An undriven wheel on a camera dolly turns together with its axle, in two bearings. We need that axle, 48 a year.

Taking the wheel's middle as zero, the hub has a 20 mm bore and reaches from -31 to +31 mm. A sealed 6004 bearing (20 x 42 x 12) sits against each end of it, so the stack ends at ±43 mm. The inner rings must not creep on the axle. Hub and rings have to be clamped together endways, and either bearing should come off the axle while the other stays on.

The wheel carries up to 480 N and runs at about 145 rpm in studio dust.

Bearings and hub all have 20 mm bores, so the axle can be one plain diameter. I turn it from C45, tap both ends and grind it. Without shoulders, the grinding wheel can clear its whole length in one pass.

The ground size is 20.01 mm, a light press in the inner rings. Strength doesn't decide anything: 480 N midway between bearings 74 mm apart gives 8.9 N m, about 11 MPa.

The axle is 85.4 mm long, 0.3 mm short of the stack at each end. A washer and an M8 screw at each end therefore press on the bearing's inner ring and not on the axle. That clamps rings and hub into one unit, and either end can be undone alone. The threads are 20 mm deep, which leaves solid steel in the middle.

The part in build123d (millimetres):

```python
"""Wheel axle."""

import math
from typing import NamedTuple
from build123d import *

BOGIE_GAP = 62
AXLE_D = 20
SHAFT_PRESS = 0.01
CLAMP_GAP = 0.3  # a shaft ends this short, so that its end screw clamps what sits on it
AXLE_SEAT = AXLE_D + SHAFT_PRESS
PITCH = {3: 0.5, 4: 0.7, 5: 0.8, 6: 1, 8: 1.25, 10: 1.5, 12: 1.75}
TAP_DRILL = {3: 2.5, 4: 3.3, 5: 4.2, 6: 5, 8: 6.8, 10: 8.5, 12: 10.2}


class Ball(NamedTuple):  # deep groove ball bearing
    d: int
    od: int
    b: int


B6004 = Ball(20, 42, 12)
X, Y, Z = Vector(1, 0, 0), Vector(0, 1, 0), Vector(0, 0, 1)
BELOW = (Align.CENTER, Align.CENTER, Align.MAX)
CUT = Mode.SUBTRACT
EDGE = -0.5  # the usual lead-in chamfer


def at(x, y, z, up=Z, along=None):
    """A frame at a point, with its z axis up and its x axis along."""
    along = along or (X if abs(up.X) < 0.9 else Y)
    return Location(Plane((x, y, z), x_dir=along - up * along.dot(up), z_dir=up))


def outline(*corners):
    """A flat face through corners (x, y) or (x, y, size): a positive size rounds the corner, a negative one chamfers it."""
    points, turns = [Vector(c[0], c[1]) for c in corners], []
    for k, corner in enumerate(corners):
        p, size = points[k], corner[2] if len(corner) > 2 else 0
        back, on = (points[k - 1] - p).normalized(), (points[(k + 1) % len(points)] - p).normalized()
        half = math.radians(back.get_angle(on)) / 2
        reach = size / math.tan(half) if size > 0 else -size
        crown = p + (back + on).normalized() * (size / math.sin(half) - size) if size > 0 else None
        turns.append((p + back * reach, crown, p + on * reach))
    edges = []
    for k, (start, crown, end) in enumerate(turns):
        if crown is not None:
            edges.append(Edge.make_three_point_arc(start, crown, end))
        elif start != end:
            edges.append(Edge.make_line(start, end))
        if end != (following := turns[(k + 1) % len(turns)][0]):
            edges.append(Edge.make_line(end, following))
    face = Face(Wire(edges))
    return face if face.normal_at().Z > 0 else -face


def section(*corners):
    """Half the section of a round piece, by radius and height."""
    return Plane.XZ * outline(*corners)


def holes(d, depth, *places, lead=0):
    with Locations(*[place * Pos(0, 0, lead) for place in places]):
        Cylinder(d / 2, depth + lead, align=BELOW, mode=CUT)


def threads(m, depth, *places, lead=0):
    """Blind tapped holes, drilled two pitches deeper."""
    holes(m, depth, *places, lead=lead)
    holes(TAP_DRILL[m], depth + math.ceil(2 * PITCH[m]), *places)


SIDES = (-1, 1)
BEARING_OUT = BOGIE_GAP / 2 + B6004.b

end = BEARING_OUT - CLAMP_GAP
with BuildPart() as axle:
    revolve(section((0, -end), (AXLE_SEAT / 2, -end, EDGE), (AXLE_SEAT / 2, end, EDGE), (0, end)), Axis.Z)
    threads(8, 20, *[at(0, 0, a * end, Z * a) for a in SIDES])

result = axle.part
```
